A 43.9 t crusher stands on four welded feet bolted to its side walls. This is the upright plate of a front foot, the same for left and right. Positions are in mm: rearward from the foot's front end, then up from its sole.

- The side wall takes M64 bolts at (130, 147), (130, 740), (593, 147) and (544, 740), with 115 mm washers.
- Two 30 mm pins at (494, 144) and (123, 443) go through the wall's finished holes and the foot.
- A 250 mm boss in the wall at (579, 379) ends 1 mm below its surface.
- The sole is 780 mm long. Three gussets join the outer face at 17, 370 and 756 mm, and are 642, 642 and 342 mm high.
- Each foot carries 108 kN down, and 86 kN fore and aft when a lorry brakes hard.
- Outdoor use. 48 a year.

Welding pulls a foot out of shape, while its pins must meet holes that are already in the wall. So only the outline is cut at first. The bolt and pin holes are drilled after the foot has been welded and stress-relieved.

The plate is 30 mm S355. It is as long as the sole, 780 mm, and 811 mm high, which leaves 13 mm above the washers of the upper bolts. Behind those bolts the edge slopes down to 354 mm, just over the short gusset, as nothing is fixed in that corner. The plate runs unbroken over the boss, which lies below the wall's surface.

The bolts have 66 mm holes and hold by friction. Should they slip, the pins take over. Weight and braking make 138 kN; on one pin alone that is 138,000 / (30 x 30) = 153 MPa in the plate.

All holes go straight through, so one plate fits either side.

The part in FreeCAD (millimetres):

```python
"""Front foot plate."""

import FreeCAD as App
import Part
from FreeCAD import Vector

BEAM = 300
PLATE = 20  # stiffeners, stops, soles, gussets and brackets
FRAME_HOLE = 66
POST_BOLTS = [(1713, 2262), (1654, 1696), (1589, 1090), (1540, 497)]
FLANGE_BOLTS = [(2003, z) for _, z in POST_BOLTS]
FOOT_PINS, FOOT_PIN_D = [(-1214, 767), (-847, 587), (1639, 494), (2010, 793)], 30
FOOT_T = 30
FOOT_LONG = 780
FRONT_FOOT_X = 2133
PAD = (730, 200, 10)
SOLE_TOP = BEAM + PAD[2] + 2 * PLATE
EDGE_BREAK = 0.25  # ground by hand on the cut edges of pieces that are too long to tumble
Y = Vector(0, 1, 0)

shape = [(0, 0), (0, 811), (-617, 811), (-FOOT_LONG, 354), (-FOOT_LONG, 0)]
points = [Vector(x, -FOOT_T / 2, z) for x, z in shape]
plate = Part.Face(Part.makePolygon(points + points[:1])).extrude(Y * FOOT_T)

# the two top corners
corners = [e for e in plate.Edges if abs(e.CenterOfMass.y) < 0.01 and e.CenterOfMass.z > 810]
plate = plate.makeFillet(6, corners)

# the cut edges of both broad faces
rims = [e for e in plate.Edges if abs(abs(e.CenterOfMass.y) - FOOT_T / 2) < 0.01]
plate = plate.makeChamfer(EDGE_BREAK, rims)

holes = []
for bolts, d in ((POST_BOLTS[2:] + FLANGE_BOLTS[2:], FRAME_HOLE), (FOOT_PINS[2:], FOOT_PIN_D)):
    for x, z in bolts:
        start = Vector(x - FRONT_FOOT_X, -FOOT_T / 2 - 1, z - SOLE_TOP)
        holes.append(Part.makeCylinder(d / 2, FOOT_T + 2, start, Y))

result = plate.cut(holes)
Part.show(result)
```
